This door closes the cell compartment in the back of a toy robot. Heights run from the lower edge of the opening, depths rearward from the shell's parting plane.

- Opening: 40.7 wide, 56.1 high at depth 15.0, widening rearward by 0.6° on each side; above it a notch 8.3 wide, which ends in a round scoop for a fingernail, 9.8 across, centred at height 62.7 and reaching 67.6. A ledge lies 2 mm under the skin; up to height 4.6 it is cut down to depth 15.0, except in the middle 4.4 mm, so that the foot of the door can swing in.
- Skin to continue, on the centre line: depth 21 at the foot, 37 at height 19 to 24, 22 from height 45, 19 at height 66.
- Foot: two slots 7.5 wide, 6.2 either side of the middle, reaching 3.6 below the edge, between depths 15.0 and 18.1.
- Top: a flat at depth 16.3, with a captive M2.5 nut behind it at height 60.9.
- Three 10.5 mm cells, 35 g together, upright at 12 mm pitch, axes at depth 10.3. They must stay put in a drop.
- Opens only with a tool. Indoor use.
- 100,000 a year.

Tool-only access needs one screw, not four, if the foot hooks in. Two tongues, 7 wide and 2.2 thick, reach 3 mm into the slots with 0.1 mm under the catches. Each stands on a gusset, because the tongue root takes the load when the cells knock against the door.

It is moulded in ABS, 2 mm thick, and the outside follows the hump of the back. It is 40.4 mm wide at depth 16.3, and its edges and those of the opening lean apart by 0.6° each, so the gap on each side is about 0.3 mm at the skin above the hump and 0.6 mm on the hump. The hump leaves a hollow over the cells, so two cross ribs reach in to 0.2 mm from them and stop them jumping out of place.

At the top an 8 mm tab enters the notch and rests on the flat. The screw head sinks in a 5.4 mm well with 1.5 mm of plastic under it, and two ribs stiffen the tab where it leaves the door.

The part in build123d (millimetres):

```python
"""Battery door. x runs across, y up and z to the rear; the lower edge of the opening is at y = 76.55, the parting plane at z = 0."""

import math
from bisect import bisect
from functools import cache
from itertools import accumulate
from build123d import *

REAR = 1
WALL = 2.0
RIB = 1.2
DRAFT = 0.6
SKIN_DRAFT = 1.5
COVE, SMALL_COVE = WALL / 2, RIB / 2  # radii of inside corners
CHAMFER = 0.3
SHELL_SCREW, SMALL_SCREW, SWITCH_SCREW = 2.6, 2.3, 2
CLEAR = {SHELL_SCREW: 2.8, SMALL_SCREW: 2.5, SWITCH_SCREW: 2.2}
ROUND = ((0, 0.3), (0.1, 0.68), (0.36, 0.95), (0.75, 1))
OVAL = ((0, 0.25), (0.12, 0.58), (0.4, 0.86), (0.8, 0.98))
SOFT = ((0, 0.4), (0, 0.7), (0.08, 0.98), (0.4, 1))
CRISP = ((0, 0.5), (0, 0.84), (0, 1), (0.14, 1))
HEAD = [(100, 36, 22.2, 12), (105, 37.5, 22.2, 16.5), (109, 38.3, 22.2, 19.3), (114, 38.9, 22.2, 21.2), (122, 39.2, 22.2, 21.5), (128, 39.1, 22.2, 21.5),
        (136, 38, 21.5, 21), (142.5, 35.5, 19.2, 18.3), (147.7, 31.8, 14.4, 13.4), (150.5, 28, 8.5, 8), (151.7, 24.5, 2.5, 2.5)]
CHEST = [(62, 43.2, 37.2, 41), (80, 43.2, 37.2, 32.4), (95, 43.2, 37.2, 25.2), (101, 43.2, 37, 22.2), (107, 43.2, 35.2, 18.7), (114.5, 43.1, 30.5, 13.2),
         (119.3, 42.9, 24.5, 8.5), (121.8, 42.5, 18.5, 5.4), (123.3, 41.7, 11, 3.3), (123.9, 40.4, 5, 1.8)]
BELLY = [(65.6, 33, 14.2, 18), (66.5, 34.8, 15.8, 19.8), (68.5, 35.8, 16.6, 21.3), (74, 36.9, 18.3, 26), (77, 38, 20.2, 29), (80, 39.6, 22.6, 32.4),
         (86, 43.2, 27.8, 39), (95.3, 48, 37.2, 49), (128, 64, 70, 84)]
WAIST = [(48.5, 20.5, 17.3, 23.4), (49.4, 22.6, 19.2, 25), (51.8, 24.6, 20.7, 25.9), (55, 25.8, 21, 26), (59, 26.2, 21, 26), (62, 26.4, 21, 26),
         (64.5, 27.2, 21, 26), (68, 28.8, 21.1, 26), (74, 28.8, 21.4, 26), (85, 27, 21.8, 26)]
HEAD_FORM = ((ROUND, 0), (ROUND, 0))
CHEST_FORM = ((CRISP, 0.17), (SOFT, 0.02))
BELLY_FORM = ((CRISP, 0.24), (SOFT, 0.02))
WAIST_FORM = ((ROUND, 0.58), (OVAL, 0.08))
WELL = 5.4
DOOR_WIDE, DOOR_FOOT, DOOR_TOP, DOOR_TAB, DOOR_SCREW = 40.4, 76.7, 132.5, 8, 137.4
TAB_SEAT = 16.3
TAB_FACE = 17.8
TONGUE_X, TONGUE_WIDE, TONGUE_BACK, TONGUE_LONG, TONGUE, GUSSET = 6.2, 7, 15.8, 3.2, 2.2, 4.3
BAY_WIDE = 37
BAY_FOOT = 78.7
BAY_TOP = 130.3
CELL_D = 10.3
CELL_DEPTH = 10.3
CELL_RIBS = (BAY_FOOT + 9, BAY_TOP - 9)


def smooth(rows, count):
    """Rows at even steps, on curves that pass through the given ones and never overshoot them."""
    steps = [math.hypot(b[0] - a[0], max(abs(v - u) for u, v in zip(a[1:], b[1:]))) for a, b in zip(rows, rows[1:])]
    rates = [[(v - u) / h for u, v in zip(a, b)] for a, b, h in zip(rows, rows[1:], steps)]
    slopes = [rates[0], *([2 * p * q / (p + q) if p * q > 0 else 0 for p, q in zip(a, b)] for a, b in zip(rates, rates[1:])), rates[-1]]
    run, out = [0, *accumulate(steps)], []
    for i in range(count):
        k = min(bisect(run, s := run[-1] * i / (count - 1)), len(steps)) - 1
        t, h = (s - run[k]) / steps[k], steps[k]
        out.append([(1 + 2 * t) * (1 - t) ** 2 * a + t * (1 - t) ** 2 * h * p + t * t * (3 - 2 * t) * b + t * t * (t - 1) * h * q
                    for a, b, p, q in zip(rows[k], rows[k + 1], slopes[k], slopes[k + 1])])
    return out


def hollow(rows, wall):
    """The rows of the room that a ball of the wall's radius leaves when it rolls over the inside."""
    stations = [row[0] for row in rows]

    def size(y, column):
        k = min(max(bisect(stations, y), 1), len(rows) - 1)
        a, b = rows[k - 1], rows[k]
        return a[column] + (b[column] - a[column]) * (y - a[0]) / (b[0] - a[0])

    ball = [(wall * math.sin(math.radians(a)), wall * math.cos(math.radians(a))) for a in range(-90, 91, 6)]
    first, last = stations[0] + wall, stations[-1] - wall
    places = [first + (last - first) * (1 - math.cos(math.pi * k / 60)) / 2 for k in range(61)]
    room = [[y, *(way * min(way * size(y + along, column) - across for along, across in ball) for column, way in ((1, -1), (2, 1), (3, 1)))] for y in places]
    return [row for row in room if row[3] > 0.8 and row[2] - row[1] > 2]


def cross_section(y, x0, x1, depth, corner, bow, side, tilt, past):
    """Half a section at station y, from x0 over the bowed face to x1. Its sides lean in by the draft; it starts past the parting."""
    middle, half, lean = (x0 + x1) / 2, (x1 - x0) / 2, math.tan(math.radians(SKIN_DRAFT))
    unit = min(depth, 0.7 * half / corner[-1][0])
    flank = [(half - inset * unit, high) for inset, high in corner]
    flank += [(flank[-1][0] * 0.6, 1), (flank[-1][0] * 0.2, 1)]
    flank = [(half, -past)] + [(x, depth * high * (1 - bow * (x / half) ** 2)) for x, high in flank]
    poles = [Vector(middle + way * x * (1 - z * min(lean / half, 0.4 / depth)), y - tilt * lean * z, side * z) for way in (1, -1) for x, z in flank[::way]]
    spans = len(poles) - 3
    return Edge.make_bspline(poles, [0, 0, 0, *range(spans + 1), spans, spans, spans], 3)


def sculpt(rows, form, side, wall=0.0, sections=22):
    """The half of a body on that side of z = 0, lofted along y; with a wall, the room inside it, which reaches past the parting."""
    rows = smooth(rows, 200 if wall else sections)
    rows = [[*row[:3], row[3 + (side < 0)]] for row in rows]
    if wall:
        rows = smooth(hollow(rows, wall), sections)
    corner, bow = form[side < 0]
    arches = [cross_section(*row, corner, bow, side, 2 * k / (sections - 1) - 1, wall) for k, row in enumerate(rows)]
    return Solid.make_loft([Wire([arch, Edge.make_line(arch @ 1, arch @ 0)]) for arch in arches])


def trunk(rows, form, side, wall=0.0, sections=22):
    return sculpt([(y, -half, half, rear, front) for y, half, rear, front in rows], form, side, wall, sections)


@cache
def body(side, wall=0.0, cove=0.0):
    """Head, chest, belly and waist of the front or the rear shell; a cove rounds the crease between chest and belly."""
    with BuildPart() as half:
        add(trunk(CHEST, CHEST_FORM, side, wall, 30))
        add(trunk(BELLY, BELLY_FORM, side, wall, 40), mode=Mode.INTERSECT)
        if cove:
            fillet(max(half.edges(), key=lambda edge: side * (edge @ 0.5).Z), cove)
        add(trunk(HEAD, HEAD_FORM, side, wall))
        add(trunk(WAIST, WAIST_FORM, side, wall))
    return half.part


def pin(at, d, z0, z1, draft=DRAFT):
    """A round boss or core pin of diameter d at z0, which narrows toward z1 (widens, if the draft is negative)."""
    place, long = Plane((*at, z0), x_dir=(1, 0, 0), z_dir=(0, 0, z1 - z0)), abs(z1 - z0)
    return Solid.make_cone(d / 2, d / 2 - long * math.tan(math.radians(draft)), long, place) if draft else Solid.make_cylinder(d / 2, long, place)


def bar(x0, x1, y0, y1, z0, z1, draft=DRAFT):
    """A rib or pocket that spans x0 to x1 and y0 to y1 at z0, and narrows toward z1 (widens, if the draft is negative)."""
    lean = abs(z1 - z0) * math.tan(math.radians(draft))
    (x0, x1), (y0, y1) = sorted((x0, x1)), sorted((y0, y1))
    return Solid.make_loft([Wire.make_polygon([(x0 + s, y0 + s, z), (x1 - s, y0 + s, z), (x1 - s, y1 - s, z), (x0 + s, y1 - s, z)]) for z, s in ((z0, 0), (z1, lean))], ruled=True)


def wedge(profile, x0, x1):
    """A profile of (y, z) points, drawn from x0 to x1."""
    return Solid.extrude(Face(Wire.make_polygon([(x0, y, z) for y, z in profile])), (x1 - x0, 0, 0))


def door_outline(grow):
    tab_top = DOOR_SCREW + DOOR_TAB / 2 + 1
    with BuildSketch() as outline:
        with Locations((0, (DOOR_FOOT + DOOR_TOP) / 2)):
            RectangleRounded(DOOR_WIDE + 2 * grow, DOOR_TOP - DOOR_FOOT + 2 * grow, 1 + grow)
        with Locations((0, tab_top - DOOR_TAB)):
            SlotOverall(2 * DOOR_TAB + 2 * grow, DOOR_TAB + 2 * grow, rotation=90)
        fillet(outline.vertices().filter_by_position(Axis.X, -DOOR_TAB, DOOR_TAB).group_by(Axis.Y)[0], 1 - grow)
    return outline.sketch


@cache
def make_battery_door():
    with BuildPart() as inside:  # the room behind the door, less the pad of its tab, two ribs that stiffen the tab and two over the cells
        add(body(REAR, WALL, COVE))
        add(bar(1 - DOOR_TAB, DOOR_TAB - 1, DOOR_SCREW - 3.8, DOOR_TOP + 20, 0, 30, -DRAFT), mode=Mode.SUBTRACT)
        add([bar(way * 2.4, way * (2.4 + RIB), DOOR_TOP - 2, DOOR_SCREW, 0, 30, -DRAFT) for way in (-1, 1)], mode=Mode.SUBTRACT)
        for y in CELL_RIBS:
            add(bar(-BAY_WIDE / 2 + 2, BAY_WIDE / 2 - 2, y - 0.5, y + 0.5, CELL_DEPTH + CELL_D / 2 + 0.3, 40, -DRAFT), mode=Mode.SUBTRACT)
            fillet(inside.edges(Select.NEW).sort_by(SortBy.LENGTH)[-2:], SMALL_COVE)
    with BuildPart() as tongues:  # chamfered, each on a gusset
        top = TONGUE_BACK + TONGUE
        profile = [(0.6 - TONGUE_LONG, TONGUE_BACK), (2, TONGUE_BACK), (GUSSET + 1, top + 4.5), (0.2, top + 4.5), (0.1, top + CHAMFER), (-0.2, top),
                   (0.9 - TONGUE_LONG, top), (-TONGUE_LONG, top - 0.7), (-TONGUE_LONG, TONGUE_BACK + 0.6)]
        for x in (-TONGUE_X, TONGUE_X):
            add(wedge([(DOOR_FOOT + y, z) for y, z in profile], x - TONGUE_WIDE, x + TONGUE_WIDE) & bar(x - TONGUE_WIDE / 2, x + TONGUE_WIDE / 2, 0, DOOR_TOP, TONGUE_BACK, 30, -DRAFT))
        add(body(REAR, WALL / 2), mode=Mode.INTERSECT)
    with BuildPart() as door:
        with BuildSketch(Plane.XY.offset(TAB_SEAT)):
            add(door_outline(0))
        extrude(amount=24, taper=DRAFT)
        add(bar(-BAY_WIDE / 2 + 1, BAY_WIDE / 2 - 1, BAY_FOOT + 6, BAY_TOP - 6, TAB_SEAT - 1, TAB_SEAT, 0))
        add(body(REAR), mode=Mode.INTERSECT)
        fillet(door.edges().filter_by_position(Axis.X, -1, 1).sort_by_distance((0, CHEST[7][0], HEAD[0][2]))[0], COVE)  # where the head meets the hump
        add(inside.part, mode=Mode.SUBTRACT)
        add(tongues.part)
        add(pin((0, DOOR_SCREW), WELL, TAB_FACE, 24, -DRAFT), mode=Mode.SUBTRACT)
        add(pin((0, DOOR_SCREW), CLEAR[SHELL_SCREW], TAB_SEAT, TAB_FACE, 0), mode=Mode.SUBTRACT)
    return door.part


result = make_battery_door()
```
